Fresh air enters a terrarium upward through a long, level opening beside the soil. Design the piece that fills this opening, lets the air through and keeps feeder insects in.

Two facing slots hold its long edges. Both are 1.5 mm high and at the same level. Taking the bottom of the front slot as zero, that slot's mouth is at 5.8 mm above the piece and at 4.5 mm below it. The rear slot's mouth is at 46.3 mm and its bottom at 50.8 mm. The ends lie between side panes 592 mm apart.

At least 30 cm² must be open, in holes of 2 mm at most; finer is better, since insects walk here. A forearm may press down on it with 100 N over 80 mm of length. Soil and water fall on it daily. 3,000 are needed each year.

A flat strip of aluminium 5052-H32, 591 × 50 mm, slides into the slots with 0.4 mm to spare at each edge. It does not rust and needs no frame.

The load sets the thickness. Across the 41.8 mm between the lower ledges, with half the metal gone along a row of holes, 1 mm sheet reaches (100 × 41.8/4)/(0.5 × 80 × 1²/6) = 157 MPa. The alloy yields at about 190 MPa. At 0.8 mm it would be 245 MPa and the strip would stay bent.

The holes are 1 mm, no smaller than the sheet is thick, so the punches last. They stand 2 mm apart in 18 staggered rows: 5,184 holes, 41 cm² open. A cluster tool on a turret press makes them in fields 24 mm long.

The holes cover only the middle 31 mm. The 9.4 mm left plain along each side keeps them clear of the slots and gives the glue whole metal.

CAD program (CadQuery, mm):

```python
"""Front vent. Origin: the middle of the underside, 25.4 mm behind the bottom of the front slot; +y points to the rear slot."""

from math import radians, sin
import cadquery as cq

LENGTH = 600
GLASS = 4  # thickness of the side panes
BOND = 0.5  # silicone between two panes
INSIDE = LENGTH - 2 * GLASS
SPAN = INSIDE - 2 * BOND  # all that stands between the sides
SHEET = 1
FRONT_HOLES = 1, 2, 18  # diameter, pitch, rows: Rv 1-2, 23% open, fine because it lies level with the soil
STAGGER = sin(radians(60))  # from row to row, in pitches
FIELDS, FIELD_L = 24, 24  # a field is one stroke of the cluster punch wide
FRONT_VENT_W = 50


def staggered(length, pitch, rows, middle=0):
    """The outline of rows of holes about y = middle, every other row half a pitch further along."""
    row = pitch * STAGGER
    edge = [
        (pitch / 4 if i % 2 else -pitch / 4, middle + (i + end - rows / 2) * row)
        for i in range(rows)
        for end in (0, 1)
    ]
    return [(x - length / 2, y) for x, y in edge] + [(x + length / 2, y) for x, y in reversed(edge)]


def perforated(front, rear, holes, middle):
    """A strip from y = front to rear: a plain margin round like tiles, each two rows of a field, about y = middle."""
    hole, pitch, rows = holes
    row = pitch * STAGGER
    pair = (-pitch / 4, -row / 2), (pitch / 4, row / 2)
    count = FIELD_L // pitch
    centres = [(x + (i - (count - 1) / 2) * pitch, y) for x, y in pair for i in range(count)]
    tile = (
        cq.Workplane("XY")
        .polyline(staggered(FIELD_L, pitch, 2))
        .close()
        .pushPoints(centres)
        .circle(hole / 2)
        .extrude(SHEET)
        .val()
    )
    margin = (
        cq.Workplane("XY")
        .polyline(staggered(FIELDS * FIELD_L, pitch, rows, middle))
        .close()
        .moveTo(0, (front + rear) / 2)
        .rect(SPAN, rear - front)
        .extrude(SHEET)
        .val()
    )
    tiles = (
        cq.Workplane("XY", origin=(0, middle, 0))
        .rarray(FIELD_L, 2 * row, FIELDS, rows // 2)
        .eachpoint(lambda place: tile.moved(place), True)
        .vals()
    )
    return cq.Workplane(obj=margin.fuse(*tiles, glue=True))


result = perforated(-FRONT_VENT_W / 2, FRONT_VENT_W / 2, FRONT_HOLES, 0)
```
